At the rear of a palletizing station, the buyer mounts a 3 kg safety scanner on a short post. The scanner has two M8 screws side by side, 40 mm apart, and they sit about 100 mm above the frame's top face; its final height is set on site. The post stands on an 80 mm wide frame member, over a single 8 mm slot that runs along the member 20 mm from its outer edge, which is rounded to a radius of 4 mm. It may not overhang that edge. People lean on the post from any side with 250 N, up to 170 mm above the frame. The fixing must be tightened from above, since the frame is already anchored. One is needed per station, 40 a year.

The scanner's 40 mm screw spacing and its setting on site point to 80 x 40 slotted profile in 6063-T6: two parallel slots in each wide face let it slide to height. A sawn length of 164 mm leaves room above and below.

The post stands with its wide faces along the member, so its 40 mm depth just reaches the outer edge. A 20 mm bore, 16 mm deep, goes into each narrow face 40 mm above the foot. A barrel in it holds an M8 screw 8 mm inside the face, in line with the member's slot. Bores in the wide faces would put the screws 12 mm off that slot, and would cut away the lips of the scanner's slots. Those in the narrow faces only nick the inner corners of these slots, well below the scanner.

Leaning across the thin way gives 250 N x 0.168 m = 42 N m. The member's rounded edge leaves 16 mm from the screws to the line about which the post tips outward, so that is about 1.3 kN in each screw, or 36 MPa. The key comes down the open slot, and two cross holes near the top catch a cap.

The model, in build123d:

```python
"""Rear post. It stands along z about its middle: its foot, on the frame's top face, is at z = -82, and x runs along the member."""

import functools
from build123d import *

PX, NX, PY, NY, UP, DOWN = (Vector(v) for v in ((1, 0, 0), (-1, 0, 0), (0, 1, 0), (0, -1, 0), (0, 0, 1), (0, 0, -1)))
SIDES = (-1, 1)  # near, far
GRID = 40
HALF = GRID / 2
SLOT_W, SLOT_LIP, SLOT_DEEP = 8, 4.5, 12.2
SLOT_ROOM, SLOT_STRAIGHT, SLOT_FLOOR = 20, 2, 10  # the room under the lips
CORE_D = 6.8  # takes an M8 thread
PROFILE_R = 4
CHAMBER_NECK, CHAMBER_SKIN, CHAMBER_STEP = 13, 4.5, 3.3
M8 = 8
END_THREAD = 17
ACCESS_D = 7  # for the key that tightens a connector
BARREL_AT = 40  # uprights and posts are drawn down by screws that lie in their slots, worked from above the deck
BARREL_BORE = 20
BARREL_DEEP = 16
CATCH_D, CATCH_AT = 4, 12  # the caps' pegs snap into holes across the cores, since a printed peg can't hold a press fit
FRAME = 2 * GRID
CROSSBEAM_L = 2460
SPINE_L, SPINE_W = 1330, 640
RAIL_Y = SPINE_W / 2 - GRID
MEMBER_L = SPINE_W - 2 * FRAME
REAR_X = GRID - SPINE_L
POST_L = 164
PEDESTAL_X, PEDESTAL_W = -625, 200
UPRIGHT_AT = PEDESTAL_W / 2 - GRID
UPRIGHT_L = 525
STRAND_Y = 170
BEAM_X, BEAM_L = 75, 1980
BEAM_IN, BEAM_OUT = STRAND_Y - GRID, STRAND_Y + GRID
CROSS_X = [385 + 790 * k for k in range(3)]
STAND_X, LEG_Y = (437, 1847), BEAM_OUT - HALF
LEG_Z, LEG_L = 54, 500
FOOT_THREAD = 48
BRACE_Z = 305
CROSS_BRACE_L, LONG_BRACE_L = 2 * (LEG_Y - HALF), STAND_X[1] - STAND_X[0] - GRID
DOCK_L = STAND_X[0] - HALF - FRAME


def place(x, y, z, z_dir=UP, x_dir=PX):
    return Location(Plane((x, y, z), x_dir, z_dir))


def along_x(x, y, z):
    return place(x, y, z, PX, PY)


def along_y(x, y, z):
    return place(x, y, z, PY, NX)


def cells(count):
    return [GRID * (k - (count - 1) / 2) for k in range(count)]


def cores(wide, high):
    return [(x, y) for x in cells(wide) for y in cells(high)]


def t_slot(mouth, lip, deep, room, straight, floor):
    """One slot, open toward +y at y = 0."""
    half = [(mouth / 2, 1), (mouth / 2, -lip), (room / 2, -lip), (room / 2, -lip - straight), (floor / 2, -deep)]
    with BuildSketch() as slot:
        Polygon(*[(-x, y) for x, y in half], *half[::-1], align=None)
    return slot.sketch


@functools.cache
def line_8(wide, high):
    """Section of so many cells of 40, with a core in each and a chamber between them."""
    slot = t_slot(SLOT_W, SLOT_LIP, SLOT_DEEP, SLOT_ROOM, SLOT_STRAIGHT, SLOT_FLOOR)
    w, h = wide * HALF, high * HALF
    arm = [(CHAMBER_NECK / 2, h - CHAMBER_SKIN), (CHAMBER_NECK / 2, h - CHAMBER_SKIN - CHAMBER_STEP), (SLOT_DEEP, h - SLOT_DEEP - SLOT_STRAIGHT)]
    quarter = arm if high == 1 else [*arm, (SLOT_DEEP, SLOT_DEEP), *[(y, x) for x, y in arm[::-1]]]
    side = [*quarter, *[(x, -y) for x, y in quarter[::-1]]]
    with BuildSketch() as section:
        RectangleRounded(2 * w, 2 * h, PROFILE_R)
        with Locations(*[Location((x, s * h), 90 - 90 * s) for x in cells(wide) for s in SIDES], *[Location((s * w, y), -90 * s) for y in cells(high) for s in SIDES]):
            add(slot, mode=Mode.SUBTRACT)
        if wide > 1:
            Polygon(*[(-x, y) for x, y in side], *side[::-1], align=None, mode=Mode.SUBTRACT)
        with Locations(*cores(wide, high)):
            Circle(CORE_D / 2, mode=Mode.SUBTRACT)
    return section.sketch


PEDESTAL_SLOTS = [PEDESTAL_X + s * UPRIGHT_AT + c for s in SIDES for c in cells(2)]
LEG_MIDDLE = LEG_Z + LEG_L / 2
LEG_ACCESS = [(0, BRACE_Z + c - LEG_MIDDLE) for c in cells(2)]
BARS = {
    "Crossbeam": dict(size=(2, 2), length=CROSSBEAM_L, capped=SIDES, across_x=[(y, s * RAIL_Y + c) for s in SIDES for y, c in cores(2, 2)]),
    "Spine rail": dict(size=(2, 2), length=SPINE_L, tapped=SIDES, across_x=[(y, x + SPINE_L / 2) for x in [*PEDESTAL_SLOTS, *(REAR_X + c for c in cells(2))] for y in cells(2)]),
    "Rear member": dict(size=(2, 2), length=MEMBER_L, tapped=SIDES),
    "Bearer": dict(size=(2, 2), length=MEMBER_L, tapped=SIDES),
    "Upright": dict(size=(2, 2), length=UPRIGHT_L, tapped=(1,), barrels="y"),
    "Pedestal tie": dict(size=(1, 1), length=PEDESTAL_W),
    "Post": dict(size=(2, 1), length=POST_L, capped=(1,), barrels="y"),
    "Rear post": dict(size=(2, 1), length=POST_L, capped=(1,), barrels="x"),
    "Strand beam": dict(size=(2, 1), length=BEAM_L, tapped=SIDES, across_x=[(0, x - BEAM_X - BEAM_L / 2) for x in CROSS_X]),
    "Cross member": dict(size=(1, 1), length=2 * BEAM_IN, tapped=SIDES),
    "Leg": dict(size=(1, 1), length=LEG_L, tapped=(-1,), capped=(1,), thread=FOOT_THREAD, across_y=LEG_ACCESS),
    "Cross brace": dict(size=(2, 1), length=CROSS_BRACE_L, tapped=SIDES, across_y=[(-HALF, 0)]),
    "Long brace": dict(size=(1, 1), length=LONG_BRACE_L, tapped=SIDES),
    "Docking profile": dict(size=(1, 1), length=DOCK_L, tapped=(1,), barrels="y"),
}


def catch_holes(wide, length, ends):
    return [(x, end * (length / 2 - CATCH_AT)) for end in ends for x in cells(wide)]


def barrel_bores(size, length, barrels, **holes):
    """Their mouths: z points out of the face, y along the bar."""
    wide, high = size
    faces = {"x": [(s * wide * HALF, y, PX * s) for s in SIDES for y in cells(high)], "y": [(x, s * high * HALF, PY * s) for s in SIDES for x in cells(wide)]}
    return [place(x, y, BARREL_AT - length / 2, out, UP.cross(out)) for x, y, out in faces[barrels]]


def profile_bar(size, length, tapped=(), capped=(), thread=END_THREAD, across_x=(), across_y=(), barrels=None):
    section = line_8(*size)
    with BuildPart() as bar:
        extrude(section, amount=length / 2, both=True)
        if tapped:
            with Locations(*[(x, y, end * length / 2) for end in tapped for x, y in cores(*size)]):
                Hole(M8 / 2, thread)
        if across_x or across_y:
            with Locations(*[along_x(0, y, z) for y, z in across_x], *[along_y(x, 0, z) for x, z in across_y]):
                Hole(ACCESS_D / 2, FRAME)
        if capped:
            with Locations(*[along_y(x, 0, z) for x, z in catch_holes(size[0], length, capped)]):
                Hole(CATCH_D / 2, FRAME)
        if barrels:
            with Locations(*barrel_bores(size, length, barrels)):
                Hole(BARREL_BORE / 2, BARREL_DEEP)
    return bar.part


result = profile_bar(**BARS['Rear post'])
```
